Slides on a dissecting microscope's glass stage must stay put while the specimen is worked on, yet come out with one finger. Two of these parts do that, one on each side, so 3,000 are needed a year.

- Each is clamped by an M3 screw with a 5 mm head on a fixed 6 mm sleeve. The sleeve's top is the datum; the glass lies 4 mm below it.
- The slide is 1 mm thick and is to be pressed with 0.5 to 2 N, about 50 mm from the screw.
- A slide must push in under it without catching, and a finger must be able to lift it.
- With the screw slackened, it swings aside.
- The magnifier's arm passes 4.5 mm above the datum at its lowest.
- Wet specimens and daily wiping.

A long, thin leaf gives a soft push that hardly changes with the slide's thickness. The clip is laser cut from 0.4 mm stainless 301 spring strip, 8 mm wide, then bent and polished, so it needs no plating against the wet.

From the sleeve's edge to the contact is 47 mm, which gives a stiffness of about 0.23 N/mm. The drawing shows the clip as it sits; the hump near the screw is formed 4 degrees further. That is 2.9 mm at the contact, and the slide adds 1 mm: 3.9 x 0.23 = 0.9 N. Bending stress at the clamp is about 200 MPa, low for spring-hard 301.

The strip rises 1 mm over the hump, drops, then runs almost level to the contact. Beyond it the tip turns up 4 mm over a length of 7, for the slide's edge and the finger. The bends have a 2 mm inside radius, the ends are rounded, and a 3.4 mm hole lets the clip turn on its screw.

The model, in OpenSCAD:

```openscad
// Stage clip.

$fn = 96;

CLEAR = 3.4;
PLAY = 0.05;  // the contact's corner is drawn this much lower, as rounding the bend lifts it
GLASS_T = 3;
CLIP_W = 8;
CLIP_T = 0.4;
CLIP_R = 2;
CLIP_END_R = 3.5;
// along the clip, and up
CLIP_FLAT = 4.5;
CLIP_HUMP = [8.5, 1];
CLIP_KNEE = [15, -2];
CLIP_REACH = 50;
CLIP_TIP = [7, 4];
SPACER_H = 7;
eps = 0.01;

function heading(a, b) = atan2(b.y - a.y, b.x - a.x);
function normal(angle) = [-sin(angle), cos(angle)];

// Sheet along a middle line in the XZ plane, bent to an inside radius.
module bent_strip(path, thickness, width, radius) {
    last = len(path) - 1;
    middle_r = radius + thickness / 2;
    headings = [for (i = [0 : last - 1]) heading(path[i], path[i + 1])];

    // middle line with rounded bends, each entry a point and its heading
    line = [
        [path[0], headings[0]],
        for (i = [1 : last - 1])
            let (
                before = headings[i - 1],
                after = headings[i],
                turn = after - before,
                side = sign(turn),  // negative bends down
                centre = path[i] + side * middle_r / cos(turn / 2) * normal((before + after) / 2),
                steps = ceil(abs(turn) * $fn / 360)
            )
            for (j = [0 : steps])
                let (angle = before + turn * j / steps)
                [centre - side * middle_r * normal(angle), angle],
        [path[last], headings[last - 1]]
    ];

    // half the thickness to each side
    upper = [for (p = line) p[0] + thickness / 2 * normal(p[1])];
    lower = [for (i = [len(line) - 1 : -1 : 0]) line[i][0] - thickness / 2 * normal(line[i][1])];

    rotate([90, 0, 0])
        linear_extrude(width, center = true)
            polygon(concat(upper, lower));
}

// Waste outside the two round corners of an end, with the strip running to +x.
module end_corners() {
    linear_extrude(CLIP_T + 2 * eps, center = true)
        for (m = [0, 1])
            mirror([0, m])
                difference() {
                    translate([-eps, CLIP_W / 2 - CLIP_END_R])
                        square([CLIP_END_R + eps, CLIP_END_R + eps]);
                    translate([CLIP_END_R, CLIP_W / 2 - CLIP_END_R])
                        circle(CLIP_END_R);
                }
}

// Middle line from the tail, over the hump, down to the glass and up to the tip.
touch = [CLIP_REACH, GLASS_T - SPACER_H - PLAY];
tip = touch + CLIP_TIP;
path = [
    for (p = [[-CLIP_W / 2, 0], [CLIP_FLAT, 0], CLIP_HUMP, CLIP_KNEE, touch, tip])
        p + [0, CLIP_T / 2]
];

module clip() {
    difference() {
        bent_strip(path, CLIP_T, CLIP_W, CLIP_R);

        // tail
        translate([path[0].x, 0, path[0].y])
            end_corners();

        // tip
        translate([path[5].x, 0, path[5].y])
            rotate([0, -heading(path[5], path[4]), 0])
                end_corners();

        translate([0, 0, -eps])
            cylinder(d = CLEAR, h = CLIP_T + 2 * eps);
    }
}

clip();
```
